Balls rise in a column of a table tennis robot, and the player should see how many are waiting. Design the column's front. Heights are from the column's foot, other sizes from the balls' axis.

- Balls up to 40.6 mm; their way is 43 mm wide and open to the front.
- Column front: a face 80 mm wide, 14 mm in front of the axis in the middle and leaning back 0.6° to each side.
- Fixing points in that face, 29 mm to each side: M4 nuts at 176 mm, and 1.7 mm holes for small tapping screws at 200 and 299 mm.
- Below: a housing whose top is at 134 mm. Above: a plate whose underside is at 351 mm.
- From 327 mm up, a swing joint of 25.8 mm radius surrounds the balls' way and must not be touched.
- It gets knocked by balls and hands.
- 5,000 a year.

Polycarbonate is both clear and tough enough for knocks, and at this volume injection moulding forms the whole front in one piece, 2.2 mm thick.

A flange 67 mm wide lies on the column, its back sloped 0.6° to each side to match. Between its screws a ridge stands forward, because the balls reach further out than the column's face. The ridge's inside is 21.5 mm from the axis, which completes the 43 mm way.

Near the top the ridge widens into a collar with its inside at 26.3 mm, 0.5 clear of the swing joint. The cover is 216.6 mm high and leaves 0.2 mm to the housing below and the plate above.

The flange has two 4.4 mm holes for the M4 screws and four of 2.4 mm for the small ones. A low bead crosses the ridge at 295 mm. The ridge's sides slope and the cover's ends have draft for a mould that opens straight, and the gate sits on the flange's edge, out of the view of the balls. The bead runs 0.1 mm into the flange: if its two ends stopped even 0.1 mm in front of it, the slot behind them would be an undercut.

CAD program (OpenSCAD, mm):

```openscad
// Clear cover.

$fn = 96;

WAY = 43;
DRAFT = 1;
RIB_DRAFT = 0.6;
SMALL_CLEAR = 2.4;
M4_CLEAR = 4.4;
COLUMN_Z = 35;
COLUMN_FRONT = -14;
SNOUT_H = 134;
WINDOW_HALF = 33.5;
WINDOW_T = 2.2;
WINDOW_X = 29;
THUMB_Z = 176;
BEAD_Z = 295;
COLLAR_Z = 326;
COLLAR_HALF = 26.3;
WINDOW_SCREWS = [for (z = [200, 299]) [WINDOW_X, z]];
NECK_Z = 393;
SEAT_Z = -7;
SIDES = [1, -1];

SEAT_LEVEL = NECK_Z - COLUMN_Z + SEAT_Z;
low = SNOUT_H + 0.2;
top = SEAT_LEVEL - 0.2;

// How far a drafted face moves over that height.
function lean(height, draft = RIB_DRAFT) = height * tan(draft);

function column_front(x) = COLUMN_FRONT + lean(x);

// An outline that is symmetric about x = 0, from its right half.
function mirrored(half) = concat(half,
    [for (i = [len(half) - 1 : -1 : 0]) if (half[i][0] != 0) [-half[i][0], half[i][1]]]);

// Extrudes a (y, z) profile along x, to both sides of the middle.
module along_x(width) {
    rotate([90, 0, 90])
        linear_extrude(width, center = true)
            children();
}

// A rounded ridge along z, with all its faces moved inward by inset.
module ridge(half, inset = 0, radius = 5) {
    translate([0, 0, 100])
        linear_extrude(300)
            offset(r = radius - inset)
                offset(delta = -radius)
                    polygon(mirrored(half));
}

// The ridge of the clear cover over the ball's way, and its collar round the swing joint.
module window_ridge(inset = 0) {
    nose = -WAY / 2 - WINDOW_T;
    root = COLUMN_FRONT + 4;
    ridge([[12, nose], [30.5, root], [30.5, root + 10]], inset);
    intersection() {
        ridge([[14, -COLLAR_HALF - WINDOW_T], [33.5, root], [33.5, root + 10]], inset);
        along_x(100)
            offset(delta = -inset)
                polygon([[-40, COLLAR_Z - 1.6], [10, COLLAR_Z - 2.6], [10, 410], [-40, 410]]);
    }
}

// All that lies behind the column's front.
module window_back() {
    translate([0, 0, 90])
        linear_extrude(330)
            polygon(mirrored([[0, COLUMN_FRONT], [60, column_front(60)], [60, 30]]));
}

// A hole along y through the flange.
module hole(x, z, d) {
    translate([x, -18, z])
        rotate([-90, 0, 0])
            cylinder(h = 18, d = d);
}

module flange() {
    front = column_front(WINDOW_X) - WINDOW_T;
    translate([-WINDOW_HALF, front, 100])
        cube([2 * WINDOW_HALF, COLUMN_FRONT + 2 - front, 300]);
}

// bead, runs into the flange
module bead() {
    intersection() {
        window_ridge(-0.7);
        along_x(80)
            polygon([[-40, BEAD_Z - 0.4], [-15.8, BEAD_Z - 1], [-15.8, BEAD_Z + 1], [-40, BEAD_Z + 0.4]]);
    }
}

// The cover's length, with drafted ends.
module ends() {
    back = COLUMN_FRONT + 1;
    inward = lean(back + 40, DRAFT);
    along_x(80)
        polygon([[back, low], [back, top], [-40, top - inward], [-40, low + inward]]);
}

module cover() {
    difference() {
        intersection() {
            difference() {
                union() {
                    flange();
                    window_ridge();
                    bead();
                }
                window_ridge(WINDOW_T);
                window_back();
            }
            ends();
        }
        for (side = SIDES) {
            hole(side * WINDOW_X, THUMB_Z, M4_CLEAR);
            for (screw = WINDOW_SCREWS)
                hole(side * screw[0], screw[1], SMALL_CLEAR);
        }
    }
}

cover();
```
